- Fixed foot of a six-axis painting robot; 300 a year. It carries the slewing joint and houses the cable entry.
- Datum: centre of the mounting face, slewing axis upright.
- Pedestal: four M16 on a 280 mm square; two Ø12 dowels, 155 either side.
- Slewing reducer: Ø216 flange seated at height 247, twelve M8 on Ø200, Ø184 spigot 20 deep. Its grease port is at height 237, front left.
- Shaft seal: Ø240 x 15, top at 307. The turret, Ø262, turns above 309.
- Rear socket plate: 100 wide, heights 36 to 266, 141 from the axis, eight M5.
- Left stop finger: face 133 from the axis; four M10, ±24, heights 243 and 267.
- Right hose block and front-right clamp, both centred at height 140: M6 pairs, 72 and 26 apart, upright. The block sits 20 behind the axis.
- Front: M6 earth screw on a boss inside the wall, height 100; Ø5 hole outside, height 280, for the mastering gauge, whose other pin goes into the turret.
- Bottom plate: Ø234, eight M5 on Ø216, clear of the pedestal.
- Loads: 660 N m twist, 1,000 N m tilt, and 2,200 N m tilt in an emergency stop. A run-away puts 10 kN sideways on the stop finger, at height 326. Wet solvent mist.

The base never moves, so stiffness counts for more than weight: ductile iron, sand cast with a core, then milled and painted.

An octagon gives flat sides for the hose block and clamp, and stays close to the round turret above. Its walls are about 10 mm thick and lean by 1.2° for the pattern. The 340 mm square foot spreads the bolts: an emergency stop's 2,200 N m over 280 mm puts only 3.9 kN on each of two M16.

Inside, a ledge from height 226 to 247 carries the reducer. Its M8 threads are 13 mm deep, which takes the 12 mm of screw, and the drill's point goes down 18 of the 21 mm. The 3 mm left is more than a sand-cast underside varies. Threads 15.5 mm deep would leave only 0.5 mm, and some holes would break through into the cable room. The seats for reducer and seal are stepped bores on one axis, so one setting cuts them all.

The bottom plate lies in a recess 10 mm deep, which keeps it and its screws off the pedestal. A 6 mm hole leads from the reducer's grease port to a plug outside, where a fitter can reach it.

The part in CadQuery (millimetres):

```python
"""Base."""

import math
import cadquery as cq


def side(x, way):
    """A face that looks right (way 1) or left (-1)."""
    return cq.Plane((x, 0, 0), (0, way, 0), (way, 0, 0))


def ahead(y, way):
    """A face that looks forward (way 1) or back (-1)."""
    return cq.Plane((0, y, 0), (-way, 0, 0), (0, way, 0))


def level(z, way=1):
    """A face that looks up (way 1) or down (-1)."""
    return cq.Plane((0, 0, z), (way, 0, 0), (0, 0, way))


def placed(place, plane):
    return cq.Plane(place * cq.Location(plane))


def turn(angle):
    return cq.Location((0, 0, 0), (0, 0, 1), angle)


def radial(plane, r, angle):
    """A face that looks away from a plane's z axis."""
    return placed(cq.Location(plane) * turn(angle), side(r, 1))


def polar(r, angle):
    return r * math.cos(math.radians(angle)), r * math.sin(math.radians(angle))


def ring(pcd, count, start=None):
    return [polar(pcd / 2, (180 / count if start is None else start) + 360 * k / count) for k in range(count)]


def pairs(*points):
    """Each point and its mirror image across the middle line."""
    return [(way * x, y) for x, y in points for way in (1, -1)]


def tan(angle):
    return math.tan(math.radians(angle))


def zero_hole(plane):
    """Two of these lie side by side across a joint; the two pins of the mastering gauge go in only at its zero"""
    return plane, [(0, 0)], 5, 7, "gauge"


DRAFT, STOCK = 1.2, 2  # castings: draft angle, machining stock
LEAD = 0.5  # lead-in chamfer of seats and spigots
WIDE_PLAY = 0.15  # clearance of the reducer's spigot, whose seat is circle milled
PITCH = {3: 0.5, 4: 0.7, 5: 0.8, 6: 1, 8: 1.25, 9.728: 0.907, 10: 1.5, 12: 1.75, 13.157: 1.337, 16: 1.5}
POINT, JIG_POINT = 140, 118  # drill points
CLAMP_SCREWS = 26
R1_OD, R1_PCD, R1_COUNT, R1_SCREW, R1_REAR_D, R1_OUT = 216, 200, 12, 8, 184, 40
SEAL1 = (210, 240, 15)
GREASE_WAY = 6
GREASE_PLUG = (8, 8)
J1_DRAIN_Z = -10
BASE_AF, BASE_TOP, BASE_WALL = 268, 307, 10  # octagon across flats at the top
BASE_NECK, BASE_CONE = 300, 25  # the cone's upper edge, and its half angle
FOOT, FOOT_T, FOOT_R, FOOT_BREAK, FOOT_BOLTS, FOOT_OPEN = 340, 24, 24, 0.8, 280, 196
BASE_STOCK, BASE_SHELF = 3, 226
J1_OUT_Z = 287
J1_SEAT_Z = J1_OUT_Z - R1_OUT
PAD_Y, PAD_W, PAD_Z0, PAD_Z1 = -141, 100, 36, 266  # socket plate
PANEL_WINDOW = (70, 172, 138)
SOCKET_WINDOW = (84, 82, 203)
WINDOW_DEPTH = 23
BOTTOM_D = 234
BOTTOM_SUNK = 10
COUPLING_SCREWS = ring(72, 2)
HOSE_Z = 140
COUPLING_BACK = 20
COUPLING_SEAT, CLAMP_SEAT = (
    placed(turn(angle) * cq.Location((BASE_AF / 2 - 0.5 + (BASE_NECK - HOSE_Z) * tan(DRAFT), y, HOSE_Z), (0, 1, 0), -DRAFT), side(0, 1))
    for angle, y in ((0, -COUPLING_BACK), (45, 0))
)
STOP_X = -133
STOP_FOOT = (70, 231, 279)
PAD = ahead(PAD_Y, -1)
EARTH_Y, EARTH_Z = 116, 100
DRAIN_SEAT = radial(level(J1_SEAT_Z + J1_DRAIN_Z), BASE_AF / 2 + 1.5, 135)

# stepped bores: (diameter, depth) from the plane inward
BASE_SEAT = ((SEAL1[1], SEAL1[2]), (R1_OD + 4, BASE_TOP - J1_SEAT_Z), (R1_REAR_D + WIDE_PLAY, BASE_TOP - BASE_SHELF + 1))
BASE_RECESS = ((BOTTOM_D + 2, BOTTOM_SUNK),)

# holes: plane, points, diameter, depth, kind, and a counterbore's diameter and depth
BASE_J1_TAPS = (level(J1_SEAT_Z), ring(R1_PCD, R1_COUNT, 0), R1_SCREW, 13, "tap")  # the drill's point stays 3 mm above the ledge's cast underside
BASE_BOLT_HOLES = (level(FOOT_T + 2), pairs((FOOT_BOLTS / 2, FOOT_BOLTS / 2), (FOOT_BOLTS / 2, -FOOT_BOLTS / 2)), 18, FOOT_T + 7, "drill", 32, 4)
BASE_DOWELS = (level(0, -1), pairs((FOOT / 2 - 15, 0)), 12, FOOT_T + 1, "ream")
BASE_BOTTOM_TAPS = (level(BOTTOM_SUNK, -1), ring(216, 8), 5, 8, "tap")
BASE_PAD_TAPS = (PAD, pairs(*((43, z) for z in (44, 96, 147, 258))), 5, 9, "tap")
BASE_EARTH_TAP = (ahead(EARTH_Y, -1), [(0, EARTH_Z)], 6, 13, "tap")  # on a boss inside the front wall
BASE_STOP_TAPS = (side(STOP_X, -1), pairs((24, STOP_FOOT[1] + 12), (24, STOP_FOOT[2] - 12)), 10, 17.5, "tap")
BASE_ZERO = zero_hole(radial(level(280), BASE_AF / 2 + 0.5, 90))
BASE_DRAIN = (DRAIN_SEAT, [(0, 0)], GREASE_WAY, 46, "drill")
BASE_DRAIN_TAP = (DRAIN_SEAT, [(0, 0)], GREASE_PLUG[0], GREASE_PLUG[1] + 3, "tap")
BASE_COUPLING_TAPS = (COUPLING_SEAT, COUPLING_SCREWS, 6, BASE_WALL + 3, "tap")
BASE_CLAMP_TAPS = (CLAMP_SEAT, ring(CLAMP_SCREWS, 2), 6, BASE_WALL + 3, "tap")
TURRET_R = 131


def disc(r, x=0, y=0):
    return cq.Sketch().push([(x, y)]).circle(r).reset()


def panel(w, h, r, x=0, y=0):
    shape = cq.Sketch().push([(x, y)]).rect(w, h).reset()
    return shape.vertices().fillet(r).reset() if r else shape


def block(shape, plane, height, draft=0):
    """An outline raised from a plane, with draft."""
    return cq.Workplane(plane).placeSketch(shape).extrude(height, taper=draft)


def turned(profile):
    """A solid of revolution through (diameter, z) points."""
    return (
        cq.Workplane("XZ")
        .polyline([(d / 2, z) for d, z in profile])
        .close()
        .revolve(360, (0, 0, 0), (0, 1, 0))
        .val()
    )


def drill(body, plane, points, d, depth, kind, head=0, sink=0):
    """Drilled, reamed and tapped holes. Threads stand at their major diameter."""
    pitch = PITCH.get(d, 0)
    # kind: drill, tap, ream, or gauge (reamed down to the drill's cone)
    pilot, more = {"drill": (d, 0), "gauge": (d, 0), "ream": (d - 0.2, 1.5), "tap": (d - pitch, 3 * pitch)}[kind]
    wall = [(head, 0), (head, -sink), (d, -sink)] if head else [(d, 0)]
    rest = [(pilot, -depth), (pilot, -depth - more)] if more else []
    point = JIG_POINT if kind == "gauge" else POINT
    tool = turned([(0, 0), *wall, (d, -depth), *rest, (0, -depth - more - pilot / 2 / tan(point / 2))])
    return body.cut(cq.Workplane(plane).pushPoints(points).eachpoint(lambda loc: tool.moved(loc), True))


def bore(body, plane, steps):
    """A stepped bore, each step with its lead-in."""
    profile, top = [(0, 0)], 0
    for d, depth in steps:
        profile += [(d + 2 * LEAD, -top), (d, -top - LEAD), (d, -depth)]
        top = depth
    return body.cut(turned([*profile, (0, -top)]).moved(cq.Location(plane)))


def octagon(across_flats):
    return cq.Sketch().regularPolygon(across_flats / 2 / math.cos(math.pi / 8), 8, 22.5).vertices().fillet(10).reset()


def panel_window(window):
    return panel(*window[:2], 11, 0, window[2])


def base_skin():
    low, top, spread = -BASE_STOCK, BASE_TOP + BASE_STOCK, 2 * BASE_NECK * tan(DRAFT)
    cone = 2 * TURRET_R + 2 * BASE_NECK * tan(BASE_CONE)
    foot = block(panel(FOOT, FOOT, FOOT_R), level(low), FOOT_T - low, 2).faces(">Z").edges().fillet(4)
    skin = (
        block(octagon(BASE_AF + spread - 1), level(0), top, DRAFT)
        .intersect(turned([(0, 0), (cone, 0), (2 * TURRET_R, BASE_NECK), (2 * TURRET_R - 0.5, top), (0, top)]))
        .union(foot)
    )
    foot_top = skin.faces("+Z").faces("<Z").val()
    skin = skin.newObject(foot_top.innerWires()[0].Edges()).fillet(6)
    pad_y = PAD_Y - STOCK - PAD_Z1 * tan(DRAFT)
    return skin.union(block(panel(PAD_W + 14, 30, 8, 0, pad_y + 15), level(0), PAD_Z1 + 2, DRAFT))


def base_room():
    a, b, c = (d - 2 * BASE_STOCK for d, _ in BASE_SEAT)
    z1, z2, top = BASE_TOP - SEAL1[2] + BASE_STOCK, J1_SEAT_Z + BASE_STOCK, BASE_TOP + BASE_STOCK + 1
    return (
        block(octagon(BASE_AF - 2 * BASE_WALL + 2 * (BASE_NECK - FOOT_T) * tan(DRAFT)), level(FOOT_T), BASE_SHELF - FOOT_T, DRAFT)
        .faces(">Z")
        .edges()
        .fillet(5)
        .union(cq.Workplane(obj=turned([(0, -BASE_STOCK - 1), (FOOT_OPEN, -BASE_STOCK - 1), (FOOT_OPEN, FOOT_T + 1), (c, FOOT_T + 1), (c, z2), (b, z2), (b, z1), (a, z1), (a, top), (0, top)])))
        .cut(block(panel(PAD_W + 10, BASE_SHELF - PAD_Z0 + 10, 4, 0, (BASE_SHELF + PAD_Z0) / 2), ahead(PAD_Y + 17, -1), 14))
        .cut(block(disc(10, 0, EARTH_Z), ahead(EARTH_Y + 20, -1), 20))
    )


base = base_skin().cut(base_room()).cut(block(disc(FOOT), level(0, -1), 12))
base = base.newObject(base.faces("<Z").val().outerWire().Edges()).chamfer(FOOT_BREAK)
base = base.cut(block(disc(FOOT), level(BASE_TOP), 12))
base = base.cut(block(panel(200, 300, 0, 0, PAD_Z0 - 2 + 150), PAD, 12))
for window in (PANEL_WINDOW, SOCKET_WINDOW):
    base = base.cut(block(panel_window(window), ahead(PAD_Y + WINDOW_DEPTH, -1), WINDOW_DEPTH + 1))
base = base.cut(block(panel(160, 100, 0, 0, STOP_FOOT[1] - 3 + 50), side(STOP_X, -1), 12))
base = bore(base, level(BASE_TOP), BASE_SEAT)
base = bore(base, level(0, -1), BASE_RECESS)
for holes in (BASE_J1_TAPS, BASE_BOLT_HOLES, BASE_DOWELS, BASE_BOTTOM_TAPS, BASE_PAD_TAPS, BASE_EARTH_TAP, BASE_STOP_TAPS, BASE_ZERO, BASE_DRAIN_TAP, BASE_DRAIN, BASE_COUPLING_TAPS, BASE_CLAMP_TAPS):
    base = drill(base, *holes)

result = base
```
